Each belt shaft of a wafer robot's slides turns in one support on the base plate, and this is that support; with four in a robot, 1,200 are needed a year. The shaft's axis lies 18 mm above the plate. It runs in two flanged ball bearings, 8 × 16 × 5 mm with flanges 18 mm across and 1.1 mm thick, whose outer faces must lie 13 mm apart to fit between the parts clamped on the shaft. The belt pulls with 100 N along the plate, 19.5 mm to one side of the support's middle. The support has to shift at least 1 mm each way along the pull to tension the belt. Two M3 threads in the plate, 18.5 mm either side of the axis, hold it, and a carriage passes 46 mm above the plate, with screw heads that reach down to 32.75 mm over the support's edge.

Both bearings must line up, so one 15.99 mm bore, held to ±0.005 mm, goes straight through and is cut in one set-up. The bearing flanges stop against the side faces. That makes the width 13 − 2 × 1.1 = 10.8 mm, and the bore needs no shoulder.

I mill the block from 6061-T6 and anodise it with the bore plugged: a layer of 10 µm would narrow the bore by about 10 µm, as much as its whole tolerance. It stands on a foot 50 mm long and 6 mm high; the part round the bore is 22 mm wide and ends 29 mm above the plate, with its top corners cut off.

The screw holes are slots, 3.4 × 6 mm, which allow 1.3 mm each way. The offset pull tries to twist the block: 100 × 19.5/37 = 53 N at each screw across the pull, with 50 N in line with it, together 73 N. An M3 screw at 1.5 kN and a friction of 0.15 holds 225 N, so the slots need no adjusting screw or dowel.

CAD program (OpenSCAD, mm):

```openscad
// Bearing block. One bore takes two flanged bearings.

$fn = 96;

SIDES = [-1, 1];
PRESS = 0.01;
Z_FLOOR = 140;
Z_SHAFT = 158;
BEARING_SPAN = 13;
BLOCK_FOOT = 6;
BLOCK_SCREW_X = 18.5;
BLOCK_ADJUST = 1.3;
BEARING_FLANGE_T = 1.1;
CLEARANCE_M3 = 3.4;
BALL_688 = [8, 10.6, 16, 5];

axis = Z_SHAFT - Z_FLOOR;
width = BEARING_SPAN - 2 * BEARING_FLANGE_T;
foot_fillet = 3.2;
eps = 0.01;

module outline() {
    half = [[25, 0], [25, BLOCK_FOOT], [11, BLOCK_FOOT], [11, axis + 7], [7, axis + 11]];
    offset(r = -foot_fillet) offset(delta = foot_fillet)
        polygon(concat(half, [for (i = [len(half) - 1 : -1 : 0]) [-half[i][0], half[i][1]]]));
}

// A plain through hole along y, with a lead-in at both ends.
module bore(d, depth, chamfer) {
    rotate([90, 0, 0])
        cylinder(d = d, h = depth + 2 * eps, center = true);
    for (side = SIDES)
        rotate([-side * 90, 0, 0])
            translate([0, 0, depth / 2 - chamfer - eps])
                cylinder(r1 = d / 2 - eps, r2 = d / 2 + chamfer + eps, h = chamfer + 2 * eps);
}

module slot(length, d, depth) {
    translate([0, 0, -eps])
        linear_extrude(depth + 2 * eps)
            hull()
                for (side = SIDES)
                    translate([side * (length - d) / 2, 0]) circle(d = d);
}

difference() {
    rotate([90, 0, 0])
        linear_extrude(width, center = true) outline();

    translate([0, 0, axis])
        bore(BALL_688[2] - PRESS, width, 0.3);

    // slots: the block shifts along them to tension the belt
    for (side = SIDES)
        translate([side * BLOCK_SCREW_X, 0, 0])
            slot(CLEARANCE_M3 + 2 * BLOCK_ADJUST, CLEARANCE_M3, BLOCK_FOOT);
}
```
